- Small toothed-belt wheel for the wrist and forearm drives of a robot. The same part is wanted at all five places.
- Shaft: 14 mm in diameter and 12 mm long from its shoulder, with a 5 × 5 × 10 mm key and an M4 thread in the end.
- Belts: HTD profile, 5 mm pitch, 9 mm wide. Two drives run 1:1, one with a 330 mm belt at 115 mm centres and one with a 500 mm belt at 200 mm. The third runs from the fifth place to a 32-tooth wheel, with a 300 mm belt at 84.5 mm; there a 20 mm washer under the end screw takes the place of the 36 mm end washer, and the large wheel's flange keeps the belt from leaving by the open side.
- Belts are fitted with the wheels already on their shafts. At four places a 36 mm end washer goes on afterwards.
- Torque: up to 1.27 N m rated, at up to 5000 rpm, in both directions.
- Dry and closed in under covers.
- Five per robot, 2,000 a year.

The belts settle the tooth count: (330 − 2 × 115) / 5 = 20, and the 200 mm drive gives the same. The pitch radius is then 15.9 mm, and 1.27 N m pulls the belt with 80 N.

That is light enough for aluminium. I turn the wheel from 6061 bar, broach the keyway and mill the grooves. The key's 5 mm straight flank, 2 mm deep in the hub, sees about 18 MPa. Between the keyway's corners and the grooves 3.5 mm of metal remains.

Only one flange is part of the wheel, 36 mm in diameter and 1.5 mm thick. The other side stays open so that the belt slides on, and the end washer, where there is one, then closes it. The toothed width is 11 mm for a 9 mm belt.

At 12.5 mm long the wheel stands 0.5 mm past the shaft's end, so the end screw clamps the wheel and not the shaft.

CAD program (build123d, mm):

```python
"""Pulley. HTD 5M; the end washer is its second flange."""

import math
from dataclasses import dataclass
from build123d import *

LEAD_IN = 0.5


def top(z, x=0, y=0):
    return Plane((x, y, z), (1, 0, 0), (0, 0, 1))


def rear(x, y=0, z=0):
    return Plane((x, y, z), (0, -1, 0), (-1, 0, 0))


def polar(r, angle):
    return r * math.cos(math.radians(angle)), r * math.sin(math.radians(angle))


def circle_of(d, count, start=None):
    return [polar(d / 2, (180 / count if start is None else start) + 360 * k / count) for k in range(count)]


@dataclass(frozen=True)
class Motor:
    """A servo motor: flange on z = 0, shaft toward -z, sockets toward -x."""
    frame: float
    pilot: float
    spigot: float
    circle: float
    screw: int
    flange: float
    stator: float
    brake: float
    cap: float
    cap_length: float
    shaft: float
    shaft_length: float
    key: tuple
    rotor: float
    socket: float
    flying_leads: bool = False

    @property
    def spots(self):
        return circle_of(self.circle, 4)

    @property
    def length(self):
        return self.stator + self.brake

    @property
    def small(self):
        return self.frame <= 60

    @property
    def power_socket(self):
        return rear(-self.frame / 2, 0, self.socket)

    @property
    def encoder_socket(self):
        return rear(-self.cap / 2, 0, self.length + self.cap_length / 2)


J4_MOTOR = Motor(60, 50, 3, 70, 4, 7, 66, 26, 50, 20, 14, 23, (5, 5, 10), 34, 46)
BELT_PITCH = 5
PITCH_LINE = 0.57
GROOVE = 3.2
GROOVE_DEPTH = 2.2
PULLEY_TEETH = 20
PULLEY_LENGTH = 12.5
PULLEY_FLANGE = (36, 1.5)


def outline(points, radius=0):
    with BuildSketch() as sketch:
        area = sum(a[0] * b[1] - a[1] * b[0] for a, b in zip(points, [*points[1:], points[0]]))
        Polygon(*(points if area > 0 else points[::-1]), align=None)
        if radius:
            fillet(sketch.vertices(), radius)
    return sketch.sketch


def between(x0, x1, y0, y1, radius=0):
    return outline([(x0, y0), (x1, y0), (x1, y1), (x0, y1)], radius)


def turned(profile, plane=Plane.XY, mode=Mode.ADD, rounds=()):
    """Revolves (radius, height) points about the plane's normal; rounds gives (point, radius)."""
    with BuildSketch() as sketch:
        add(outline(profile))
        for point, radius in rounds:
            fillet(sketch.vertices().sort_by_distance((*point, 0))[0], radius)
    section = Plane(plane.origin, plane.x_dir, -plane.y_dir) * sketch.sketch
    revolve(section, Axis(plane.origin, plane.z_dir), mode=mode)


def tube(bore, d, z0, z1, plane=Plane.XY, mode=Mode.ADD):
    turned([(bore / 2, z0), (d / 2, z0), (d / 2, z1), (bore / 2, z1)], plane, mode)


def prism(sketch, plane, amount, mode=Mode.ADD, taper=0):
    extrude(plane * sketch, amount, dir=plane.z_dir, taper=taper, mode=mode)


def key_depth(key):
    """DIN 6885: how deep the key lies in its shaft."""
    return {3: 1.8, 5: 3, 6: 3.5}[key[0]]


def hub_keyway_top(key, shaft):
    return shaft / 2 - key_depth(key) + key[1] + 0.3


def hub_bore(key, shaft, z0, z1):
    tube(0, shaft, z0, z1, mode=Mode.SUBTRACT)
    prism(between(0, hub_keyway_top(key, shaft), -key[0] / 2, key[0] / 2), top(z0), z1 - z0, Mode.SUBTRACT)


def tip_radius(teeth):
    return teeth * BELT_PITCH / math.tau - PITCH_LINE


def groove_radius(teeth):
    """Where the middle of a round-bottomed groove lies."""
    return tip_radius(teeth) - GROOVE_DEPTH + GROOVE / 2


def cut_teeth(teeth, z0, z1):
    with BuildSketch(top(z0)) as grooves:
        with PolarLocations(groove_radius(teeth) + 2, teeth):
            SlotCenterToCenter(4, GROOVE)
    extrude(grooves.sketch, z1 - z0, mode=Mode.SUBTRACT)


def pulley_outside():
    (d, thick), r = PULLEY_FLANGE, tip_radius(PULLEY_TEETH)
    return [(d / 2, 0), (d / 2, thick), (r, thick), (r, PULLEY_LENGTH)]


r = J4_MOTOR.shaft / 2
with BuildPart() as part:
    turned(pulley_outside() + [(r, PULLEY_LENGTH), (r, LEAD_IN), (r + LEAD_IN, 0)])
    hub_bore(J4_MOTOR.key, J4_MOTOR.shaft, 0, PULLEY_LENGTH)
    cut_teeth(PULLEY_TEETH, PULLEY_FLANGE[1], PULLEY_LENGTH)

result = part.part
```
